A rod keeps the robot's gripper level by holding two pivots exactly 770 mm apart. Its ends are cast steel eyes; you design the straight piece between them.

From each pivot's centre, the eye's round socket has its mouth at 76 mm and its floor at 46 mm, and is 22.5 mm across. The eyes are welded on in a jig that fixes the pivots' distance, and bored afterwards. The rod pushes and pulls with up to 5 kN when the loaded arm hits a stop, and it is not loaded sideways. It moves with the arm, so spare weight is unwelcome. It gets wet. One per robot, 300 a year.

Buckling is the case to check for a slender rod in push. A cold-drawn tube of 22.2 mm with a 3.2 mm wall fits the socket closely. Pinned at 770 mm, it buckles at π² x 210,000 x 8,860 / 770² = 31 kN, six times the load. Direct stress is only 5,000 / 190 = 26 MPa, so plain S235 is enough, and it welds well.

The tube is cut to 674 mm. Each end enters its socket by 28 mm and stops 2 mm short of the floor. The jig then sets the pivots' distance and the saw cut does not, so an ordinary cut length will do. No machining is needed on the tube. It is painted with the eyes once they are welded on.

CAD program (build123d, mm):

```python
"""Upper rod tube."""

from build123d import *

FOREARM = 770
SOCKET_END, SOCKET_DEPTH, ROD_D, ROD_WALL = 76, 30, 25.4 * 7 / 8, 25.4 / 8  # cold-drawn 7/8 x 1/8 inch tube, 22.23 to 22.33 by ASTM A513
TUBE_START = SOCKET_END - SOCKET_DEPTH + 2  # short of the socket's floor, so that the welding jig sets the centres
centres = FOREARM

with BuildPart() as tube:
    with BuildSketch(Plane.YZ.offset(TUBE_START)):
        Circle(ROD_D / 2)
        Circle(ROD_D / 2 - ROD_WALL, mode=Mode.SUBTRACT)
    extrude(amount=centres - 2 * TUBE_START)

result = tube.part
```
